- What it does: covers the front of a prosthetic shin just below the knee, between a knee pad above and a front cover below.
- Datum: knee axis; x sideways, y rear, z up.
- Frame behind it: a 3 mm web with its front face at y = −18 and 3.2 mm holes at x = ±24.5, z = −46, reached from behind.
- Fork: the knee's ears rise through the collar's top, 35.5 mm out on each side.
- Knee pad: its lower corners are at x = ±22, z = −41.5, and it widens upward to ±28.5 at z = −26.
- Front cover: meets it along an arch, highest at z = −51 in the middle and down to z = −73 at x = ±38.5. Its skin there is 87 mm wide and reaches y = −41.
- Rear cover: carries the same skin on behind the collar; its front edge is at y = 0.15.
- Knocks, rain, sunlight; no fixings visible from the front.
- 800 a year.

This is a shaped skin that must match its neighbours every time, so it is moulded. PC-ABS takes knocks, but sunlight fades it and makes it brittle, so it must be a UV-stabilised grade. At 800 a year I keep the tool to two halves that part fore and aft: the skin has 3° of draft and the cut edges 0.7°.

The wall is 2.2 mm. The outside continues the front cover's surface, and seams follow the arch and the pad's corners. They are about 0.3 mm wide at y = 0, but the draft of both edges opens them to about 1.3 mm at the front face. The seam to the rear cover is 0.3 mm. The top turns inward as a shoulder and is cut away round the fork, with 0.5 mm of room at the front of the ears and 1.8 mm near the rear edge.

Two 6.6 mm bosses reach back to the web at y = −18. Tapping screws enter their 2.45 mm holes from behind, so no head shows.

A fine curved crease, 0.3 mm deep, crosses the front and fades toward the sides, so it releases with the same pull.

CAD program (build123d, mm):

```python
"""Collar."""

import functools
import math
from bisect import bisect
from itertools import accumulate
from build123d import *

UP = (0, 0, 1)
DOWN = (0, 0, -1)
BACK = (0, 1, 0)
FRONT = (0, -1, 0)
SIDES = (-1, 1)  # the outer side of the leg, then the inner side
BASE = (Align.CENTER, Align.CENTER, Align.MIN)
EAR_OUT = 35.5
WEB_FRONT = -18
COLLAR_SCREWS = [(s * 24.5, -46) for s in SIDES]
TAPPING_PILOT = 2.45
SHIN = [(27.5, 42.5, 33, 37.5), (52, 43.5, 42, 41), (82, 43.5, 51, 41), (120, 41.5, 53, 39), (152, 38.5, 47, 36), (186, 34, 38.5, 32), (220, 29, 29, 27)]
SHIN_FULLNESS, SHOULDER_R, HEM_R, COVER_WALL, SEAM = (2.8, 3.6), 6, 4, 2.2, 0.3
COVER_DRAFT, SHOULDER_DRAFT, HEM_DRAFT, EDGE_DRAFT = 3, 2.5, 1, 0.7
ARCH_TOP, ARCH_HALF, ARCH_END, TRIM_HALF = -51, 38.5, -73, 46  # seam between collar and front cover
CREASE_TOP, CREASE_R, CREASE_W, CREASE_DEPTH = -44.5, 85, 0.8, 0.3  # a fine line runs across the collar, over the seam
FORK_ROOM = EAR_OUT + 0.5
FORK_ROOM_SEAM = EAR_OUT + 1.8
FORK_ROOM_FRONT = -22.5
PAD_OUTLINE = [(16, -0.5, 3), (17, -16.5, 14), (28.5, -26, 1.5), (22, -41.5, 2)]
BOSS_D = 6.6


def outline(points):
    """A face through corners (x, y), or (x, y, radius) if rounded; a number between two corners bows that side to this radius."""
    corners, bows = [], {}
    for p in points:
        if isinstance(p, tuple):
            corners.append(p)
        else:
            bows[len(corners) - 1] = p
    ends = []
    for before, here, after in zip(corners[-1:] + corners, corners, corners[1:] + corners[:1]):
        at = Vector(*here[:2])
        if len(here) == 2:
            ends.append((at, None, at))
            continue
        a, b = (Vector(*before[:2]) - at).normalized(), (Vector(*after[:2]) - at).normalized()
        half = math.acos(a.dot(b)) / 2
        run = here[2] / math.tan(half)
        ends.append((at + a * run, at + (a + b).normalized() * (here[2] / math.sin(half) - here[2]), at + b * run))
    edges = []
    for k, (enter, crown, leave) in enumerate(ends):
        if crown is not None:
            edges.append(Edge.make_three_point_arc(enter, crown, leave))
        side = ends[(k + 1) % len(ends)][0] - leave
        if k in bows:
            rise = math.copysign(abs(bows[k]) - math.sqrt(bows[k] ** 2 - side.length**2 / 4), bows[k])
            edges.append(Edge.make_three_point_arc(leave, leave + side / 2 + Vector(side.Y, -side.X).normalized() * rise, leave + side))
        elif side.length > 1e-6:
            edges.append(Edge.make_line(leave, leave + side))
    face = Face(Wire(edges))
    return face if face.normal_at().Z > 0 else -face


def both_sides(half):
    """The corners of a symmetric outline from those of its +x half."""
    return [*half, *[(-p[0], *p[1:]) for p in half[::-1]]]


def rib_line(x, y0, y1, z0, z1, n, mid, slope, side):
    """The outline across X at x: y0 to y1 wide at height mid, z0 to z1 high. n: 2 an ellipse, 3 full, 6 nearly square; (above, below) if they differ. Both halves lean in from mid by slope, the draft."""
    y, half, edges = (y0 + y1) / 2, (y1 - y0) / 2, []
    for high, power in zip((z1 - mid, z0 - mid), n if isinstance(n, tuple) else (n, n)):
        if abs(high) < 1e-6:
            edges.append(Edge.make_line((x, y1, mid), (x, y0, mid)))
            continue
        lean = min(slope * abs(high), 0.6 * half)
        turns = [k * math.pi / 400 for k in range(401)]
        rise = [abs(math.sin(t)) ** (2 / power) if 0 < k < 400 else 0 for k, t in enumerate(turns)]
        fine = [Vector(x, y + (half - lean * r) * math.copysign(abs(math.cos(t)) ** (2 / power), math.cos(t)), mid + high * r) for t, r in zip(turns, rise)]
        run = [0, *accumulate((b - a).length for a, b in zip(fine, fine[1:]))]
        spots = [(bisect(run, s := run[-1] * k / 12) - 1, s) for k in range(1, 12)]
        points = [fine[0], *(fine[i] + (fine[i + 1] - fine[i]) * ((s - run[i]) / (run[i + 1] - run[i])) for i, s in spots), fine[-1]]
        ways = [Vector(0, -lean, way * high).normalized() * (run[-1] / 12) for way in (1, -1)]
        edges.append(Edge.make_spline(points, ways, parameters=list(range(13)), scale=False))
    return Wire([edges[side < 0], Edge.make_line((x, y0, mid), (x, y1, mid))] if side else edges)


def rounded(s, depth, how):
    """Rows that close the end s over depth: a "dome", a barrel about "y" or "z" (which narrows at its tip, for draft), or "flat" with an edge of that radius."""
    x, y0, y1, z0, z1, n, mid = s
    y, out = (y0 + y1) / 2, []
    for f in (0.12, 0.2, 0.3, 0.4, 0.5, 0.6, 0.7, 0.8, 0.87, 0.93, 0.97, 0.99, 1):
        fy, fz = {"dome": (f, f), "y": (1, f), "z": (f, 1 - (1 - f) ** 4 * 1.3), "flat": (1, 1)}[how]
        edge = abs(depth) * (1 - f) * (how == "flat")
        out.append((x + depth * (1 - math.sqrt(1 - f * f)), y + (y0 - y) * fy + edge, y + (y1 - y) * fy - edge, mid + (z0 - mid) * fz + edge, mid + (z1 - mid) * fz - edge, n, mid))
    return out


def even(rows):
    """Rows at even steps, on curves that pass through the given ones and never overshoot them: a loft through uneven sections bulges."""
    flat = [(*r[:5], *(r[5] if isinstance(r[5], tuple) else (r[5], r[5])), r[6]) for r in rows]
    steps = [math.hypot(b[0] - a[0], max(abs(v - u) for u, v in zip(a[1:5], b[1:5]))) for a, b in zip(flat, flat[1:])]
    rates = [[(v - u) / h for u, v in zip(a, b)] for a, b, h in zip(flat, flat[1:], steps)]
    slopes = [rates[0], *([2 * p * q / (p + q) if p * q > 0 else 0 for p, q in zip(a, b)] for a, b in zip(rates, rates[1:])), rates[-1]]
    out, count = [], min(max(round(sum(steps) / 15), 20), 40)
    for i in range(count):
        s, k = i * sum(steps) / (count - 1), 0
        while k < len(steps) - 1 and s > steps[k]:
            s, k = s - steps[k], k + 1
        t, h = s / steps[k], steps[k]
        r = [(1 + 2 * t) * (1 - t) ** 2 * a + t * (1 - t) ** 2 * h * p + t * t * (3 - 2 * t) * b + t * t * (t - 1) * h * q for a, b, p, q in zip(flat[k], flat[k + 1], slopes[k], slopes[k + 1])]
        out.append((*r[:5], (r[5], r[6]), r[7]))
    return out


def laid(rows, wall, start, end, past):
    rows = [(*r[:5], r[5] if len(r) > 5 else 2.5, r[6] if len(r) > 6 else (r[3] + r[4]) / 2) for r in rows]
    if wall:
        slope = lambda k, i: (rows[min(k + 1, len(rows) - 1)][i] - rows[max(k - 1, 0)][i]) / (rows[min(k + 1, len(rows) - 1)][0] - rows[max(k - 1, 0)][0])
        rows = [(r[0], *(r[i] + wall * math.hypot(1, slope(k, i)) * (1 if i % 2 else -1) for i in range(1, 5)), *r[5:]) for k, r in enumerate(rows)]
    for way, how in ((1, start), (-1, end)):
        first, rest = (rows[0], rows[1:]) if way > 0 else (rows[-1], rows[-2::-1])
        first = (first[0] + way * (wall if how else -past * bool(wall)), *first[1:])
        rows = ((rounded(first, way * max(how[0] - wall, 1), how[1]) if how else [first]) + rest)[::way]
    return even(rows)


def sculpt(rows, wall=0.0, start=None, end=None, side=0, past=1.0, draft=1.5, at=Plane.XY):
    """A smooth solid along X through rows (x, y0, y1, z0, z1, n, mid); n and mid may be left off; mid = z0 (a flat bottom) is for solid bodies with square or dome ends only.
    start, end: (depth, "dome", "y", "z" or "flat") closes that end inside the first or last x, round or with an edge radius, and the next row lies further in than depth; None cuts it square and leaves it open.
    With wall: the room inside, which runs past an open end. side: 1 or -1 gives only what lies above or below mid; a room then reaches 1 past it, so that a half shell is the one less the other. at: where X, Y and Z lie."""
    rows = [(*r[:6], r[6] - side * bool(wall)) for r in laid(rows, wall, start, end, past)]
    near = [(rows[max(k - 1, 0)], rows[min(k + 1, len(rows) - 1)]) for k in range(len(rows))]
    steep = [min(math.hypot(1, max(abs(b[1] - a[1]), abs(b[2] - a[2])) / (b[0] - a[0])), 4) for a, b in near]
    return Solid.make_loft([at * rib_line(*r, math.tan(math.radians(draft)) * s, side) for r, s in zip(rows, steep)])


SHIN_PLANE = Plane((0, 0, 0), x_dir=DOWN, z_dir=FRONT)
COVER_REACH = 60  # beyond every cover, from the seam


@functools.cache
def shin_skin(side, wall=0.0):
    """The front (1) or rear (-1) half of the shin, or the room inside that wall."""
    rows = [(depth, -half, half, -rear, front, SHIN_FULLNESS, side * SEAM / 2) for depth, half, rear, front in SHIN]
    skin = sculpt(rows, wall, (SHOULDER_R, "flat"), (HEM_R, "flat"), side, draft=COVER_DRAFT, at=SHIN_PLANE)
    hem = Plane((0, 0, wall + 0.2 - SHIN[-1][0]), z_dir=(0, side * math.tan(math.radians(HEM_DRAFT)), 1))
    shoulder = Plane((0, 0, -wall - 0.2 - SHIN[0][0]), z_dir=(0, side * math.tan(math.radians(SHOULDER_DRAFT)), -1))
    return skin.split(hem).split(shoulder)


def trim(points, way):
    """Keeps what lies within an outline seen from the front; the cut edges have draft toward the front (-1) or the rear (1)."""
    extrude(Plane.XZ * outline(points), COVER_REACH, dir=(0, way, 0), taper=EDGE_DRAFT, mode=Mode.INTERSECT)


def boss(places, start, way, d, reach=COVER_REACH):
    """Drafted posts that rise from y = start, as a list of solids."""
    grown = d / 2 + reach * math.tan(math.radians(EDGE_DRAFT))
    return [Solid.make_cone(d / 2, grown, reach, Plane((x, start, z), z_dir=(0, way, 0))) for x, z in places]


def cored(places, start, d, depth):
    """Drafted holes that run forward from y = start."""
    with Locations(*[Plane((x, start, z), z_dir=FRONT) for x, z in places]):
        Cone(d / 2, d / 2 - depth * math.tan(math.radians(EDGE_DRAFT)), depth, align=BASE, mode=Mode.SUBTRACT)


ARCH_R = (ARCH_HALF**2 + (ARCH_TOP - ARCH_END) ** 2) / (2 * (ARCH_TOP - ARCH_END))
SHIN_TOP = -SHIN[0][0]


def fork_room():
    """Where the frame's ears, and the knee's head that turns between them, pass the collar's shoulder."""
    with BuildPart() as room:
        with BuildSketch(Plane.XY.offset(SHIN_TOP - SHOULDER_R - 2)):
            Polygon(*both_sides([(FORK_ROOM, FORK_ROOM_FRONT), (FORK_ROOM_SEAM, 2)]), align=None)
        extrude(amount=COVER_REACH, dir=UP)
    return room.part


def crease():
    """It is as deep as the skin is set back along the pull, and so fades out toward the sides."""
    reach = COVER_REACH / 2
    wide = CREASE_W / 2 + reach * math.tan(math.radians(EDGE_DRAFT))
    flanks = [(WEB_FRONT, -CREASE_W / 2), (WEB_FRONT, CREASE_W / 2), (WEB_FRONT - reach, wide), (WEB_FRONT - reach, -wide)]
    with BuildPart() as line:
        revolve(Plane.YZ * outline([(y, CREASE_TOP + z) for y, z in flanks]), Axis((0, 0, CREASE_TOP - CREASE_R), BACK))
        split(bisect_by=Plane.XY.offset(ARCH_END))
        add(Pos(0, CREASE_DEPTH, 0) * shin_skin(1), mode=Mode.SUBTRACT)
    return line.part


notch = [(x + SEAM, z - SEAM, r) for x, z, r in PAD_OUTLINE[3:]]
shoulder = (PAD_OUTLINE[2][0] + SEAM + 0.9, PAD_OUTLINE[2][1] + 2)
with BuildPart() as collar:
    add(shin_skin(1))
    add(shin_skin(1, COVER_WALL).cut(*boss(COLLAR_SCREWS, WEB_FRONT, -1, BOSS_D)), mode=Mode.SUBTRACT)
    trim([(-ARCH_HALF, ARCH_END), -ARCH_R, (ARCH_HALF, ARCH_END), *both_sides([(TRIM_HALF, ARCH_END - 1), (TRIM_HALF, shoulder[1]), shoulder, *notch])], -1)
    add(fork_room(), mode=Mode.SUBTRACT)
    add(crease(), mode=Mode.SUBTRACT)
    cored(COLLAR_SCREWS, WEB_FRONT, TAPPING_PILOT, 16.5)

result = collar.part
```
